This part frames the bin's mouth in a round delivery robot. Its door is a curved shutter that turns behind the frame about the body's axis. Heights are from the floor, y from the axis.

- Door radius: 194.5 at height 581 (its lower edge), 213 at 864, 184 at 883. Shut, it covers 52 degrees to each side.
- A carton 220 wide and 240 high must pass.
- The trunk's skin has a radius of 213.5 at 550 and 242.5 at 885; rim and head follow above. The frame ends flush with all three. The trunk's opening leaves 0.2 mm round the frame for glue.
- Below, screws come forward through a trunk tab at x = ±25, y = -191, height 545. Above, tabs have 6.6 mm holes at x = ±60, y = -161, height 894.
- Under the door, a 3 mm foam strip on a rim of 190.5 radius needs squeezing to about 2.
- A door hauled askew may bear on the frame.
- Tools open in one straight line.

Jambs, sill, apron and brow are one ABS moulding with 3 mm walls, so the mouth has no joints to line up. The jambs stand at 45 degrees to the middle plane. That frees them from a tool that opens toward the door side, and the door overlaps each by several degrees. The mouth is about 270 mm wide at the loading height.

The door's path is cut away with 1.5 to 2 mm of play, so a door hauled askew soon finds support.

The sill slopes outward at 45 degrees and sheds crumbs. Behind it an apron rises to 579 mm, 2 below the door. Its inner face has a 192.5 mm radius, which squeezes the foam to 2 mm.

Two crossed-rib locators at the top slide their noses into the tabs' holes, and two bosses behind the sill take screws from inside. The noses could slide out again, so glue between the jambs and the trunk's edges holds the upper part when the door is hauled outward. No fixing shows. The sill ends in a land, which takes the gate where the trunk hides it.

CAD program (CadQuery, mm):

```python
"""Door surround."""

import math
import cadquery as cq

WALL = 3
FINE_DRAFT = 0.6
BOSS_D = 7.5
PILOT_D = 2.8
LOCATOR = (11, 1.6)
LOCATOR_NOSE = (5.6, 9)
TRUNK_FOOT, TRUNK_WAIST, TRUNK_TOP = (229, 266), (213.5, 550), (242.5, 885)  # radius, height
JAMB_ANGLE, JAMB_LEAN, JAMB_Z = 45, 2.3, 700  # the jambs' planes meet the axis at JAMB_Z
SILL_Z, SILL_SLOPE, SILL_CORNER_R = 557, 45, 18
SILL_LAND_Z = 536.5  # the sill ends below in a land, which takes its gate
APRON_R, BROW_R, BROW_CORNER_R = 195.5, 186, 20
DOOR_FOOT, DOOR_EDGE, DOOR_TOP = (194.5, 581), (213, 864), (184, 883)  # radius, height
DOOR_GAP = 2
LENS_EDGE, HEAD_FOOT = (242.2, 901), (221, 909.5)  # radius, height
HOOD_R, HOOD_Y, HOOD_Z = 131, 58, 960  # the circle that the shoulders slope up to
TOP_Z, TOP_SLOPE, TOP_EDGE_R = 938, 6.5, 40
BROW_TAB = (60, -161, 894)
SILL_TAB = (25, -191, 545)
SURROUND_PILOT = 11


def tan(angle):
    return math.tan(math.radians(angle))


def both(*places):
    """The places and their mirror images across x = 0."""
    return [(side * x, *rest) for x, *rest in places for side in (-1, 1)]


TOP = cq.Plane(origin=(0, 0, TOP_Z), xDir=(1, 0, 0), normal=(0, -tan(TOP_SLOPE), 1))


def above(plane):
    """A block that fills the space on the upper side of a plane."""
    return cq.Workplane(plane).rect(2000, 2000).extrude(1000)


def turned(*points, half=70):
    """A body of revolution about z through (radius, height) points, half degrees to each side of the front."""
    return (
        cq.Workplane("XZ")
        .polyline(points)
        .close()
        .revolve(2 * half, (0, 0, 0), (0, 1, 0))
        .rotate((0, 0, 0), (0, 0, 1), -half - 90)
    )


def peg(at, d, length, draft):
    """A round peg towards the front that starts with diameter d and widens by its draft."""
    return cq.Solid.makeCone(d / 2, d / 2 + length * tan(draft), length, cq.Vector(*at), cq.Vector(0, -1, 0))


def locator(x, y, z, depth):
    """Crossed ribs that bear on a tab at y, with a nose that slides into the tab's hole."""
    (w, t), (nose, reach) = LOCATOR, LOCATOR_NOSE
    widening = 2 * depth * tan(FINE_DRAFT)
    base = cq.Workplane("XZ", origin=(x, y, z))
    flat, upright = (
        cq.Workplane("XZ", origin=(x, y, z))
        .rect(a, b)
        .workplane(offset=depth)
        .rect(a + widening, b + widening)
        .loft()
        for a, b in ((w, t), (t, w))
    )
    tip = base.rect(nose, t).workplane(offset=-reach).rect(nose - 2, t - 0.3).loft(ruled=True)
    return flat.union(upright).union(tip)


def jamb(side, grow=0):
    """The plane of a jamb; its normal points into the doorway."""
    inward = cq.Vector(
        -side * math.cos(math.radians(JAMB_ANGLE)), -math.sin(math.radians(JAMB_ANGLE)), tan(JAMB_LEAN)
    ).normalized()
    return cq.Plane(origin=cq.Vector(0, 0, JAMB_Z) - inward * grow, normal=inward)


def doorway(grow=0):
    """The recess between jambs, sill, apron and brow, grown by a wall's thickness if asked."""
    apron, brow, out, step_z = APRON_R - grow, BROW_R - grow, 290, DOOR_EDGE[1] + 3
    sill_z = SILL_Z - grow * tan((90 - SILL_SLOPE) / 2)

    def is_flank(edge):
        p = edge.positionAt(0.5)
        return p.z < sill_z - 1 and abs(p.x) > 1

    def is_corner(edge):
        p = edge.positionAt(0.5)
        return step_z + 1 < p.z < HOOD_Z - 1 and math.hypot(p.x, p.y) < brow + 1

    recess = turned(
        (out, sill_z - (out - apron) * tan(SILL_SLOPE)),
        (apron, sill_z),
        (apron, DOOR_FOOT[1] + 9),
        (160, DOOR_FOOT[1] + 9),
        (160, step_z),
        (brow, step_z),
        (brow, HOOD_Z),
        (out, HOOD_Z),
    )
    for side in (-1, 1):
        recess = recess.intersect(above(jamb(side, grow)))
    recess = recess.edges().filter(is_flank).fillet(SILL_CORNER_R + grow)
    recess = recess.edges().filter(is_corner).fillet(BROW_CORNER_R + grow)
    if grow:
        recess = recess.intersect(above(cq.Plane(origin=(0, 0, SILL_LAND_Z + WALL - grow))))
    return recess


def door_sweep():
    """The room in which the door turns."""
    (r0, z0), (r1, z1), (r2, z2) = DOOR_FOOT, DOOR_EDGE, DOOR_TOP
    return turned(
        (0, z0 - DOOR_GAP),
        (r0 + DOOR_GAP - 0.5, z0 - DOOR_GAP),
        (r1 + DOOR_GAP - 0.5, z1 + DOOR_GAP / 2),
        (r2 + DOOR_GAP / 2, z2 + DOOR_GAP),
        (0, z2 + DOOR_GAP),
    )


def upper_skin():
    """Trunk, rim and head as one body."""
    return (
        cq.Workplane("YZ")
        .moveTo(*TRUNK_FOOT)
        .threePointArc(TRUNK_WAIST, TRUNK_TOP)
        .lineTo(*LENS_EDGE)
        .lineTo(*HEAD_FOOT)
        .lineTo(0, HEAD_FOOT[1])
        .lineTo(0, TRUNK_FOOT[1])
        .close()
        .revolve(360, (0, 0, 0), (0, 1, 0))
        .union(hood_body())
    )


def hood_body():
    """Shoulders and sloping top of the head."""
    r, z = HEAD_FOOT
    share = 1.2
    return (
        cq.Workplane(cq.Plane(origin=(0, 0, z), xDir=(0, -1, 0), normal=(0, 0, 1)))
        .circle(r)
        .workplane(offset=share * (HOOD_Z - z))
        .center(-share * HOOD_Y, 0)
        .circle(r - share * (r - HOOD_R))
        .loft(ruled=True)
        .cut(above(TOP))
        .faces(">Z")
        .edges()
        .fillet(TOP_EDGE_R)
    )


surround = doorway(WALL).intersect(upper_skin())
for at in both(BROW_TAB):  # located in the upper tabs' holes
    surround = surround.union(locator(*at, 18))
for at in both(SILL_TAB):  # screwed to the trunk's tab
    surround = surround.union(cq.Workplane(obj=peg(at, BOSS_D - 0.5, 17, FINE_DRAFT)))
surround = surround.cut(doorway()).cut(door_sweep())
for at in both(SILL_TAB):
    surround = surround.cut(cq.Workplane(obj=peg(at, PILOT_D, SURROUND_PILOT, -FINE_DRAFT)))

result = surround
```
